- Level support inside a robot's hollow head. The back shell is bonded to it, and the removable face is screwed to it.
- Datum: the neck's axis; heights from the floor.
- Rests on a neck collar at 1,370 mm, with three M4 holes on a 37 mm circle. The eyes' lead rises through the collar's 18 mm bore.
- Both shells are ABS, 2.5 mm thick. At this height they are about 201 mm across outside, and reach about 107 mm ahead of the axis and as far behind.
- Two 2.9 mm tapping screws enter from each side at 1,376 mm, 9 mm ahead of and behind the axis. Their tips reach 88 mm from the axis.
- An eye board 116 mm wide stands upright 75 mm ahead, on two such screws 14 mm apart, also at 1,376 mm.
- A pane inside the face reaches back to 32 mm ahead of the axis.
- Load: the 0.8 kg head, and knocks.
- 100 a year.

One flat plate can meet all of these at one level. I rout it from 12 mm ABS, which bonds to the back shell and is thick enough to take tapping screws in its edge. With its underside at 1,370 mm, its mid-thickness lies at 1,376, exactly where the side screws enter.

At its underside the outline follows the shells' inside, with at most 0.15 mm for glue. The shells widen upward and the plate's edge is square, so at the back the gap opens to about 2 mm at the top. That takes a gap-filling methacrylate; a thin glue would hold only along the lower edge. In front the outline narrows to a straight edge, nearly as wide as the eye board, at 75 mm. Its shoulders stop 30 mm ahead of the axis, 2 mm behind the pane.

Four round windows save weight. The side ones leave a rim about 15 mm wide near the screws, so their pilot holes end in solid plastic. An 18 mm centre hole continues the collar's bore for the lead, and three 4.5 mm holes take the collar's screws.

The part in build123d (millimetres):

```python
"""Head former. Its underside lies on z = 0, which is 1,370 mm above the floor; the face is towards -Y."""

import functools
import math
from bisect import bisect
from itertools import accumulate
from build123d import *

SIDES = (1, -1)  # the robot's left, then its right


def grid(x, y):
    return [(i * x, j * y) for j in (-1, 1) for i in SIDES]


def polar(r, count, start=0):
    return [(r * math.cos(math.radians(start + 360 * k / count)), r * math.sin(math.radians(start + 360 * k / count))) for k in range(count)]


THIN_WALL = 2.5
FIT = 0.15
DRAFT = 2
SKIRT = [(-20, 263, 263, 263, 2, 0), (75, 270, 270, 270, 2, 0), (165, 269, 269, 269, 2, 0), (325, 245, 245, 245, 2, 0),
         (470, 214, 212, 212, 2, 0), (680, 160, 150, 150, 2, 0), (760, 137, 124, 123, 2.05, 0), (850, 114, 97, 94, 2.1, 0),
         (930, 105, 84, 80, 2.2, 0), (960, 105, 83, 79, 2.2, 0)]
TORSO = [(912, 104, 84, 80, 2.2, 0), (930, 105, 84, 80, 2.2, 0), (955, 109, 85, 80, 2.2, 0), (1018, 129, 95, 84, 2.3, 7),
         (1060, 138, 104, 87, 2.35, 17), (1105, 142, 109, 89, 2.4, 25), (1150, 138, 104, 88, 2.4, 19), (1195, 134, 86, 81, 2.4, 6),
         (1224, 130, 67, 68, 2.4, 0), (1237, 116, 58, 60, 2.3, 0), (1244, 86, 54, 55, 2.2, 0), (1252, 60, 50, 51, 2, 0),
         (1270, 48, 48, 48, 2, 0), (1295, 47, 47, 47, 2, 0), (1315, 47, 47, 47, 2, 0)]
HEAD = [(1282, 30, 32, 29, 2, 0), (1293, 60, 65, 57, 2.05, 0), (1305, 76, 82, 71, 2.1, 0), (1322, 89, 95, 85, 2.15, 0),
        (1345, 97, 103, 98, 2.2, 0), (1385, 101, 107, 109, 2.2, 0), (1412, 99, 104, 107, 2.2, 0), (1434, 93, 97, 100, 2.2, 0),
        (1455, 80, 83, 86, 2.15, 0), (1470, 62, 64, 66, 2.1, 0), (1480, 36, 37, 38, 2, 0), (1484, 5, 5, 5, 2, 0)]
BUST_X, BUST_SPREAD = 60, 42
EAR_SCREW_Y = 9
EAR_PILOT = (99, 13)
VISOR_RIM = 32
CLEAR = {3: 3.4, 4: 4.5, 5: 5.5, 6: 6.6}  # clearance holes for screws
PILOT_D = 2.3
PILOT_DEEP = 10
BLOCK_T = 12
NECK_END = 1366
ROUTER_R = 3.3
COLLAR_L = 20
COLLAR_DEEP = 16
COLLAR_HOLES = polar(18.5, 3, 30)
FORMER_HEAD_Z = NECK_END + COLLAR_L - COLLAR_DEEP
EYE_BOARD = (116, 62)
EYE_BOARD_Y = -75
EYE_SCREW_X = 7


def upright(rows, front):
    """One half's sections: centre (u, v), angle, half width, height over the seam, fullness, bust."""
    return tuple((0, z, 0, half, ahead if front else behind, n, bust * front) for z, half, ahead, behind, n, bust in rows)


SKIRT_FRONT, SKIRT_BACK, TORSO_FRONT, TORSO_BACK, HEAD_FRONT, HEAD_BACK = (upright(r, f) for r in (SKIRT, TORSO, HEAD) for f in (True, False))


@functools.cache
def fair(rows):
    """A cubic spline through the rows: the section at any share of the length, and that length."""
    steps = [math.hypot(b[0] - a[0], b[1] - a[1], max(abs(b[3] - a[3]), abs(b[4] - a[4]))) for a, b in zip(rows, rows[1:])]
    run, bends = [0, *accumulate(steps)], [[0] * len(rows[0]) for _ in rows]
    for _ in range(40):
        for k, (g, h) in enumerate(zip(steps, steps[1:]), 1):
            bends[k] = [(6 * ((c - b) / h - (b - a) / g) - g * p - h * q) / (2 * (g + h)) for a, b, c, p, q in zip(*rows[k - 1:k + 2], bends[k - 1], bends[k + 1])]
        bends[0], bends[-1] = bends[1], bends[-2]

    def row(share):
        k = min(max(bisect(run, share * run[-1]) - 1, 0), len(steps) - 1)
        t = (share * run[-1] - run[k]) / steps[k]
        return [a + (b - a) * t - steps[k] ** 2 / 6 * t * (1 - t) * ((2 - t) * p + (1 + t) * q) for a, b, p, q in zip(*rows[k:k + 2], *bends[k:k + 2])]
    return row, run[-1]


def spot(rows, share, turn, draft):
    u, v, angle, half, high, n, bust = fair(rows)[0](share)
    c, s = math.cos(turn), math.sin(turn)
    r = (abs(c) ** n + abs(s) ** n) ** (-1 / n)
    x = r * c * (half - math.tan(math.radians(draft)) * high * r * s)
    swell = bust * s * s * sum(math.exp(-((x - side * BUST_X) / BUST_SPREAD) ** 2) for side in (-1, 1))
    return Vector(u + x * math.cos(math.radians(angle)), v + x * math.sin(math.radians(angle)), high * r * s + swell)


def skin(rows, share, turn, depth=0.0, draft=DRAFT):
    """The point at that depth under the skin, and the skin's outward normal."""
    at = lambda a, b: spot(rows, share + a, turn + b, draft)
    normal = (at(1e-4, 0) - at(-1e-4, 0)).cross(at(0, 1e-3) - at(0, -1e-3)).normalized()
    centre = Vector(*fair(rows)[0](share)[:2])
    normal *= math.copysign(1, normal.dot(at(0, 0) - centre))
    return at(0, 0) - normal * depth, normal


def solve(rising, low, high):
    for _ in range(24):
        low, high = ((low + high) / 2, high) if rising((low + high) / 2) < 0 else (low, (low + high) / 2)
    return low


def level(rows, z):
    """The share of a body's length at which it is so high."""
    return solve(lambda s: fair(rows)[0](s)[1] - z, 0, 1)


def drill(points, d, plane=Plane.XY):
    """Through holes in the piece that is being built, square to the plane."""
    holes = [Solid.make_cylinder(d / 2, 800, Plane(plane.from_local_coords((x, y, -400)), z_dir=plane.z_dir)) for x, y in points]
    add(holes, mode=Mode.SUBTRACT)


def blind_hole(d, deep):
    """Up along Z, ending in the drill's point."""
    return Solid.make_cylinder(d / 2, deep) + Solid.make_cone(d / 2, 0, 0.3 * d, Plane.XY.offset(deep))


def lining(front, back, z, depth):
    """The plan of the room inside two shells, at one height."""
    halves = []
    for rows, sign in ((front, -1), (back, 1)):
        halves.append([(p.X, sign * p.Z) for p in (skin(rows, level(rows, z), math.pi * k / 24, depth)[0] for k in range(25))])
    seam = halves[0][0][0]
    with BuildSketch() as room:
        with BuildLine():
            for points in halves:
                Spline((seam, 0), *points[1:-1], (-seam, 0))
        make_face()
    return room.sketch


with BuildPart() as former:
    with BuildSketch() as plan:
        side = [(EYE_BOARD[0] / 2, EYE_BOARD_Y), (86, 2 - VISOR_RIM), (120, 2 - VISOR_RIM), (120, 120)]
        Polygon(*side, *[(-x, y) for x, y in side[::-1]], align=None)
        fillet(plan.vertices(), ROUTER_R)
        add(lining(HEAD_FRONT, HEAD_BACK, FORMER_HEAD_Z, THIN_WALL + FIT), mode=Mode.INTERSECT)
        Circle(9, mode=Mode.SUBTRACT)
        for x, y, d in ((0, -46, 30), (0, 62, 56), (58, 14, 50), (-58, 14, 50)):
            with Locations((x, y)):
                Circle(d / 2, mode=Mode.SUBTRACT)
    extrude(amount=BLOCK_T)
    drill(COLLAR_HOLES, CLEAR[4])
    with Locations(*[Plane((s * EYE_SCREW_X, EYE_BOARD_Y, BLOCK_T / 2), z_dir=(0, 1, 0)) for s in SIDES]):
        add(blind_hole(PILOT_D, PILOT_DEEP), mode=Mode.SUBTRACT)
    with Locations(*[Plane((x, y, BLOCK_T / 2), z_dir=(-x, 0, 0)) for x, y in grid(EAR_PILOT[0], EAR_SCREW_Y)]):
        add(blind_hole(PILOT_D, EAR_PILOT[1]), mode=Mode.SUBTRACT)

result = former.part
```
